This is the steel tip of a 24 g dart; 36,000 are needed a year.

It is pressed into the brass barrel's nose, where a reamed seat is 2.33 mm across and 7.5 mm deep. For storage, the dart stands with its nose on a wooden block and its tip in a hole 2.6 mm across and 28 mm deep, which it mustn't touch at the bottom.

In play it enters packed sisal, which should close again behind it, so it must part the fibres and not cut them. It often strikes hard 1.4 mm steel wires, and should slide off to one side without bending, chipping or burring. Players pull the dart out by the barrel, and the tip must come along. Owners replace worn tips with the trade's standard 2.35 x 32 mm size.

The standard size settles the outside: 2.35 mm across and 32 mm long. With 7 mm in the barrel, 25 mm shows, which stops 3 mm above the bottom of the storage hole.

C45 steel is headed from wire, hardened to about 50 HRC and ground. That is hard enough to resist burrs from the wires, yet not as brittle as a fully hard pin.

The tip is a ball of 0.4 mm radius. It pushes fibres aside where a needle would cut them, and slides off a round wire. Behind it a slender cone grows to full diameter 11 mm from the tip, so the sisal opens gradually.

In the seat there is 0.02 mm of interference, which holds the point without glue; grinding makes that repeatable. The rear end tapers over its last 0.5 mm, by 0.2 mm in radius, to start it straight in the press. The seat's spare 0.5 mm leaves space behind it.

The part in FreeCAD (millimetres):

```python
"""Dart point."""

import math

import FreeCAD as App
import Part
from FreeCAD import Vector

POINT_D = 2.35
POINT_L = 32
POINT_IN = 7
POINT_TAPER = 11
TIP_R = 0.4  # a round tip parts the fibres and slides off the wires
TIP_Z = POINT_IN - POINT_L
POINT = [(TIP_R, TIP_Z + TIP_R), (POINT_D / 2, TIP_Z + POINT_TAPER), (POINT_D / 2, POINT_IN - 0.5), (POINT_D / 2 - 0.2, POINT_IN)]

start = Vector(0, 0, TIP_Z)
points = [Vector(x, 0, z) for x, z in POINT]
tip = Part.Arc(start, Vector(TIP_R * math.sqrt(0.5), 0, TIP_Z + TIP_R * (1 - math.sqrt(0.5))), points[0]).toShape()
sides = Part.makePolygon([*points, Vector(0, 0, POINT_IN), start])
profile = Part.Face(Part.Wire([tip, *sides.Edges]))
point = profile.revolve(Vector(0, 0, 0), Vector(0, 0, 1), 360)

result = point
Part.show(result)
```
